This rotor carries three rollers round a peristaltic pump and squeezes a 4 mm silicone tube against a track of 22 mm radius over 180°. It turns both ways, and one roller must always seal. The drawn gap between roller and track is 0.7 mm.

Measure along the motor's axis from the mounting wall. The 5 mm D shaft ends at 22.5 mm; its flat, 2 mm off the axis, covers the last 15 mm. A thrust ring, 22 to 26 mm across, ends at 3.7 mm. The cover's roof is at 24 mm and carries a bearing of about 9.9 mm bore from 20.5 mm up. The tube's middle lies at 13 mm.

Rollers are 12.8 mm across, 16.3 mm long, with a 6.06 mm bore. Each is pushed back with an estimated 10 N. Users pull the pump off the shaft and wind a new tube in from the wall side. 4,000 a year.

Roller position sets the squeeze: 22 - 0.7 - 6.4 puts the three pins on a 14.9 mm radius. At 120° apart on a 180° track, at least one roller is always on the tube.

It is moulded in acetal, which runs without grease, and 4,000 a year justify the tool.

The 36 mm disc leaves 4 mm to the track, just the tube's width, so a new tube can be wound in past it.

The pins are 6 mm, cored through to walls of about 1.75 mm so that they don't sink. With 10 N at the tube, 6 mm above the disc, 60 N mm / 20.5 mm³ = 2.9 MPa.

The 10 mm hub tapers to 9.7 mm and runs in the bearing with 0.1 mm of clearance a side, which keeps rollers and track concentric. Its D bore grips 9.5 mm of the flat but has no end stop, so the rotor floats along the shaft.

The part in CadQuery (millimetres):

```python
"""Rotor. Its disc leaves the tube's width to the track, so the tube is wound in from the cassette's open back."""

import math

import cadquery as cq

HEAD_DEEP = 26
HEAD_WALL = 2
LOOP_R = 20
TUBE_D = 4
TUBE_Z = 13
PINCH = 0.7
TRACK_R = LOOP_R + TUBE_D / 2
ROLLER_D = 12.8
PIN_D = 6
HUB_D = 10
DISC_Z = 4
DISC_T = 3
END_PLAY = 0.3
ROOF_Z = HEAD_DEEP - HEAD_WALL
ORBIT = TRACK_R - PINCH - ROLLER_D / 2
SHAFT_D = 5


def turned(*profile):
    """A profile of (radius, z), revolved about z."""
    return cq.Workplane("XZ").polyline(profile).close().revolve(360, (0, 0, 0), (0, 1, 0))


def d_outline(z, play):
    """The D shaft's outline at height z, with play all round."""
    radius, flat = SHAFT_D / 2 + play, 2 + play
    x = math.sqrt(radius**2 - flat**2)
    return (
        cq.Workplane("XY", origin=(0, 0, z))
        .moveTo(-x, flat)
        .threePointArc((0, -radius), (x, flat))
        .close()
        .val()
    )


r, face, top = LOOP_R - TUBE_D / 2, DISC_Z + DISC_T, ROOF_Z - END_PLAY

disc = turned((0, DISC_Z), (r + 0.05, DISC_Z), (r, face), (0, face))
hub_and_pins = (
    cq.Workplane("XY", origin=(0, 0, face))
    .circle(HUB_D / 2)
    .polarArray(ORBIT, 90, 360, 3)
    .circle(PIN_D / 2)
    .extrude(top - face, taper=0.5)
)

# it floats along the D shaft, whose flat drives it
widening = (top - TUBE_Z) * math.tan(math.radians(0.5))
d_bore = cq.Solid.makeLoft([d_outline(top, 0.03), d_outline(TUBE_Z, 0.03 + widening)], True)
round_bore = turned((0, DISC_Z), (SHAFT_D / 2 + 0.5, DISC_Z), (SHAFT_D / 2 + 0.15, TUBE_Z), (0, TUBE_Z))

pin_bore = cq.Solid.makeCone(1.3, 1.1, top - DISC_Z)
pin_bores = (
    cq.Workplane("XY", origin=(0, 0, DISC_Z))
    .polarArray(ORBIT, 90, 360, 3)
    .eachpoint(lambda loc: pin_bore.moved(loc), True)
)

rotor = disc.union(hub_and_pins).cut(cq.Workplane(obj=d_bore)).cut(round_bore)
for bore in pin_bores.vals():
    rotor = rotor.cut(cq.Workplane(obj=bore))

result = rotor
```
